This housing closes one end of a belt-driven axis and holds its drive pulley. Sizes run from the middle of its underside at the frame's end: x away from the frame, y across, z up.

- Outline as the frame: 165 wide, 160 high, with a ridge 118 wide up to 166.
- Frame: M10 threads at y ±64, z 146 and ±55, 26; 8 mm dowels at ±60, 54.
- Pulley: 146 across, 84 wide, axis at x 102, z 81. The belt pulls 15,750 N toward the frame.
- Each side: a bearing flange with a plate 203.6 x 154 x 8, a 110 boss and a 95 pilot that seats at y 54 on six M6, radius 38. Gear motor: four M10 on 173 x 80, 367 N m.
- Buffer plate 126 x 40 x 8, centred at z 119; M6 at ±53, 109.
- Outer cover: M6 at ±68, z 29 and 107.
- Strip clamp on top: M6 on 29 x 96, centred at x 171.5. Four spare M6 at x 16 and 45, y ±48, closed by set screws.
- 300 a year.

The pulley needs a chamber open toward the frame, and the outline is constant, so the housing is an extruded length of 204. Milling the chamber from solid would waste 7 kg of aluminium each time. It measures 87 x 151, which leaves 1.5 beside the pulley and at least 2 round it.

The profile also brings a recess 8 deep on each side, between two lips, where the flange plates lie flush. The walls behind are 31 thick, enough for M10 threads 20 deep. Each is bored in steps of 111, 95 and 62 for boss, pilot and shaft. Four through holes bolt the housing down for boring, and the flanges cover them afterwards.

The belt presses the housing onto the frame, so four long M10 only have to clamp it. Their heads are sunk 11 into the outer end. One dowel sits in a hole and the other in a slot, so small errors of pitch don't jam them.

The model, in build123d:

```python
"""Drive housing.

The origin is the middle of its underside, halfway along; X runs toward the frame, whose end is at x = 102.
"""

import math
from build123d import *

PITCH = {4: 0.7, 5: 0.8, 6: 1, 8: 1.25, 10: 1.5, 12: 1.75}
CORE = {4: 3.3, 5: 4.2, 6: 5, 8: 6.8, 10: 8.5, 12: 10.2}
CLEAR = {4: 4.5, 6: 6.6, 8: 9, 10: 11, 12: 13.5}
screw_thread = 14
top_thread = 13
lead_in, drill_point = 0.5, 0.3  # a drill's point is 0.3 of its diameter long
frame_l, frame_w = 1356, 165
frame_end, side = frame_l / 2, frame_w / 2
shoulder_z, ledge_z, ridge_z = 160, 162, 166
ledge_y, ridge_y = 64, 59
tie_places = [(64, 146), (55, 26)]  # y and z of the M10 screws that hold the housings
tie_grip = 193
tie_head_d = 17.5
dowel_d = 8
dowel_depth = 11
dowel_slot = 10
end_dowel = (60, 54)  # y and z of the dowels between frame and housings
axis_z = 81
drive_l = 204
drive_x = -frame_end - drive_l / 2
drive_chamber = (87, 6, 157)  # width, floor and roof
cover_places = [(y, z) for y in (-68, 68) for z in (29, 107)]
flange_t, flange_zs, flange_play = 8, (3, 157), 0.4
drive_wall_y = side - flange_t
tooling_pattern, tooling_head = (146, 34), (16, 7)  # holes that hold the housing for boring; the flanges close them
motor_pattern, motor_thread = (173, 80), 20  # four M10 a side for a reducer or motor mount
pilot_d, pilot_y = 95, 54  # the flange's pilot seats on its bore's floor, right under the screws
boss_d, boss_y, boss_play = 110, 62.5, 0.5  # the flange's boss round the bearing
shaft_hole_d = 62
flange_screw_r = 38
flange_screws = 6
spare_xs = (16, 45)  # blanked threads in the drive housing's ridge, from the frame's end
buffer_plate_l = 126
buffer_plate_w = 40
buffer_plate_z = 119
buffer_screw_y = 53
buffer_screw_z = 109
buffer_recess, recess_play, recess_r = 9, 1, 6.5
strip_clamp_pattern = (29, 96)
strip_clamp_xs = (-frame_end - 171.5, frame_end + 182.5)
X, Y, Z = Vector(1, 0, 0), Vector(0, 1, 0), Vector(0, 0, 1)
BELOW = (Align.CENTER, Align.CENTER, Align.MAX)
BOTH = (-1, 1)


def grid(dx, dy, x=0, y=0):
    """The four corners of a hole pattern."""
    return [(x + i * dx / 2, y + j * dy / 2) for i in BOTH for j in BOTH]


def ring_of(r, count):
    """Places spread evenly on a circle."""
    return [(r * math.cos(2 * math.pi * k / count), r * math.sin(2 * math.pi * k / count)) for k in range(count)]


ties = [(s * y, z) for y, z in tie_places for s in BOTH]
end_dowels = [(s * end_dowel[0], end_dowel[1]) for s in BOTH]
motor_places = grid(*motor_pattern, 0, axis_z)
tooling_places = grid(*tooling_pattern, 0, axis_z)
buffer_screws = [(s * buffer_screw_y, buffer_screw_z) for s in BOTH]
flange_circle = ring_of(flange_screw_r, flange_screws)
drive_top_threads = [*grid(*strip_clamp_pattern, strip_clamp_xs[0] - drive_x), *[(drive_l / 2 - x, s * strip_clamp_pattern[1] / 2) for x in spare_xs for s in BOTH]]


def facing(normal, point):
    """A place whose Z points out of a face."""
    return Plane(origin=point, z_dir=normal).location


def holes(normal, points, *steps):
    """Stepped holes into the piece in hand, each step a diameter and a depth."""
    with Locations(*[facing(normal, p) for p in points]):
        for d, depth in steps:
            Cylinder(d / 2, depth, align=BELOW, mode=Mode.SUBTRACT)


def countersinks(normal, points, d, mouth):
    """90 degree countersinks on holes of diameter d."""
    with Locations(*[facing(normal, p) for p in points]):
        Cone(d / 2, mouth / 2, (mouth - d) / 2, align=BELOW, mode=Mode.SUBTRACT)


def thread(d, depth):
    """The steps of a blind tapped hole."""
    return (d, depth), (CORE[d], depth + 3 * PITCH[d])


def dowel_holes(normal, points, drilled=dowel_depth + 1):
    holes(normal, points, (dowel_d, dowel_depth), (dowel_d - 0.2, drilled))
    countersinks(normal, points, dowel_d, dowel_d + 2 * lead_in)


def slot_cutter():
    """A dowel's slot with its lead-in."""
    with BuildPart() as cutter:
        for over, depth, taper in ((2 * lead_in, lead_in, 45), (0, dowel_depth, 0)):
            with BuildSketch():
                SlotOverall(dowel_slot + over, dowel_d + over)
            extrude(amount=-depth, taper=taper)
    return cutter.part


def dowel_seats(normal, points):
    """The loose side of two dowels: a hole that locates, and a slot that clocks."""
    dowel_holes(normal, points[:1])
    holes(normal, points[1:], (dowel_d - 0.2, dowel_depth + 1))
    add(Plane(points[1], Vector(points[1]) - Vector(points[0]), normal) * slot_cutter(), mode=Mode.SUBTRACT)


def outline(corners):
    """A sketch through corners (u, v) or (u, v, radius)."""
    with BuildSketch() as sketch:
        Polygon(*[c[:2] for c in corners], align=None)
        for radius in sorted({c[2] for c in corners if len(c) > 2}):
            spots = [c[:2] for c in corners if radius in c[2:]]
            fillet([v for v in sketch.vertices() if any(math.dist((v.X, v.Y), s) < 1e-4 for s in spots)], radius)
    return sketch.sketch


def mirrored(half):
    """A whole outline from its right half."""
    return [*half, *[(-c[0], *c[1:]) for c in reversed(half)]]


def void(y0, y1, z0, z1, radius):
    with Locations(((y0 + y1) / 2, (z0 + z1) / 2)):
        RectangleRounded(abs(y1 - y0), z1 - z0, radius, mode=Mode.SUBTRACT)


def ridge(corner_r):
    """Shoulder, ledge and ridge, which frame and housings share."""
    return [(side, shoulder_z, corner_r), (ledge_y, shoulder_z, 0.5), (ledge_y, ledge_z, 0.8), (ridge_y, ledge_z, 0.5), (ridge_y, ridge_z, 0.8)]


def buffer_pocket(x):
    """The recess for a buffer plate in a housing's inner face."""
    with BuildSketch(Plane.YZ.offset(x - buffer_recess)) as pocket:
        with Locations((0, buffer_plate_z)):
            RectangleRounded(buffer_plate_l + recess_play, buffer_plate_w + recess_play, recess_r)
    return pocket.sketch


def drive_section(stock=0.0):
    """The housing's finished section: each bearing flange lies in a recess between two lips. A stock above 0 leaves that much to mill all round the recess."""
    low, high, wall = flange_zs[0] - flange_play + stock, flange_zs[1] + flange_play - stock, drive_wall_y + stock
    with BuildSketch() as section:
        add(outline(mirrored([(side, 0, 1.5), (side, low), (wall, low), (wall, high), (side, high), *ridge(2)])))
        void(-drive_chamber[0] / 2, drive_chamber[0] / 2, *drive_chamber[1:], 4)
        with Locations(*ties):
            Circle(CLEAR[10] / 2, mode=Mode.SUBTRACT)
    return section.sketch


end = drive_l / 2
with BuildPart() as housing:
    extrude(Plane.YZ.offset(-end) * drive_section(), drive_l)
    for s in BOTH:
        centre = [(0, s * drive_wall_y, axis_z)]
        holes(Y * s, centre, (boss_d + 2 * boss_play, drive_wall_y - boss_y + boss_play), (pilot_d, drive_wall_y - pilot_y), (shaft_hole_d, drive_wall_y))
        countersinks(Y * s, [(0, s * (boss_y - boss_play), axis_z)], pilot_d, pilot_d + 2 * lead_in)
        holes(Y * s, [(x, s * pilot_y, axis_z + z) for x, z in flange_circle], (6, pilot_y))
        holes(Y * s, [(x, s * drive_wall_y, z) for x, z in motor_places], *thread(10, motor_thread))
        holes(Y * s, [(x, s * drive_wall_y, z) for x, z in tooling_places], tooling_head, (CLEAR[6], drive_wall_y))
        with Locations(*[facing(Y * s, (x, s * (drive_wall_y - tooling_head[1]), z)) for x, z in tooling_places]):
            Cone(0, tooling_head[0] / 2, drill_point * tooling_head[0], align=BELOW, mode=Mode.SUBTRACT)
    holes(-X, [(-end, y, z) for y, z in ties], (tie_head_d, drive_l - tie_grip))
    holes(-X, [(-end, y, z) for y, z in cover_places], *thread(6, screw_thread))
    holes(Z, [(x, y, ridge_z) for x, y in drive_top_threads], *thread(6, top_thread))
    dowel_seats(X, [(end, y, z) for y, z in end_dowels])
    extrude(buffer_pocket(end), 2 * buffer_recess, mode=Mode.SUBTRACT)
    holes(X, [(end - buffer_recess, y, z) for y, z in buffer_screws], *thread(6, screw_thread))

result = housing.part
```
